- Reaches sideways from a robot's wrist to a vacuum tip, and passes the vacuum to it.
- Datum: wrist axis, x along the bar; the bar's underside is z = 0.
- Hub: a slot 10.1 mm wide and 4 mm deep holds the bar from x = -19 to its inner end. Two M3 threads at x = -8 and -15 take screws from below; their heads must not hang below the bar.
- Tip: M5 thread, 6.5 mm long, pointing down at x = -151.
- Air: an M3 elbow for 4 mm tube on the -y side, near the tip.
- Load: parts of 2 g, at up to 80 m/s² sideways. The tip should not move more than 0.02 mm under 1 N.
- Light weight matters, since the wrist spins it.
- 300 a year.

Stiffness sets the section. A bar 10 mm wide fits the slot; at 11.5 mm high, 1 N sideways at the tip bends its free 132 mm by 132³ / (3 x 69,000 x 958) = 0.012 mm. It weighs about 50 g in 6061.

A tube along the whole bar's inside would be a long, thin drilling. I keep the air path short instead. The tip's M5 hole is threaded 8.5 mm deep and drilled to 9.7 mm, so 3.2 mm stays free above the tip's thread. The M3 port enters from the side at z = 8 and meets that space. The tube runs along the outside.

The screws sit in counterbores 6 mm wide and 3.3 mm deep, so their heads stay within the bar. The ends are rounded to 2 mm.

It is milled from flat bar, underside first, since nearly all holes start there. The port is drilled in a jig. Tumbling takes off the edges before anodising.

CAD program (CadQuery, mm):

```python
"""Pickup bar."""

import math
import cadquery as cq

PITCH = {2.5: 0.45, 3: 0.5, 4: 0.7, 5: 0.8, 6: 1, 8: 1.25}
CLEARANCE = {2.5: 2.9, 3: 3.4, 4: 4.5, 5: 5.5, 6: 6.6, 8: 9}
BAR_X = (-162, -4)
BAR_W = 10
BAR_H = 11.5
BAR_SCREW_X = (-8, -15)
TIP_X = -151
PORT_Z = 8

TIP_THREAD = 6.5  # it and the elbow go in with thread sealant

bar = (
    cq.Workplane("XY", origin=(BAR_X[0], 0, 0))
    .box(BAR_X[1] - BAR_X[0], BAR_W, BAR_H, centered=(False, True, False))
    .edges("|Z")
    .fillet(2)
    .faces("<Z")
    .workplane(origin=(0, 0, 0))
    .pushPoints([(x, 0) for x in BAR_SCREW_X])
    .cboreHole(CLEARANCE[3], 6, 3.3)
)

# M5 from below, with the drill that goes before the tap
r = 5 / 2
core = (5 - PITCH[5]) / 2
depth = TIP_THREAD + 2
deep = depth + 1.5 * PITCH[5]
tip_hole = (
    cq.Workplane("XZ", origin=(TIP_X, 0, 0))
    .polyline(
        [
            (0, 0),
            (r, 0),
            (r, depth),
            (core, depth),
            (core, deep),
            (0, deep + core * math.tan(math.radians(20))),
        ]
    )
    .close()
    .revolve(360, (0, 0), (0, 1))
)

# M3 from the side, into the tip's hole
port = (
    cq.Workplane("XZ", origin=(TIP_X, -BAR_W / 2, PORT_Z))
    .circle(3 / 2)
    .extrude(-(BAR_W / 2 - 1.5))
)

result = bar.cut(tip_hole).cut(port)
```
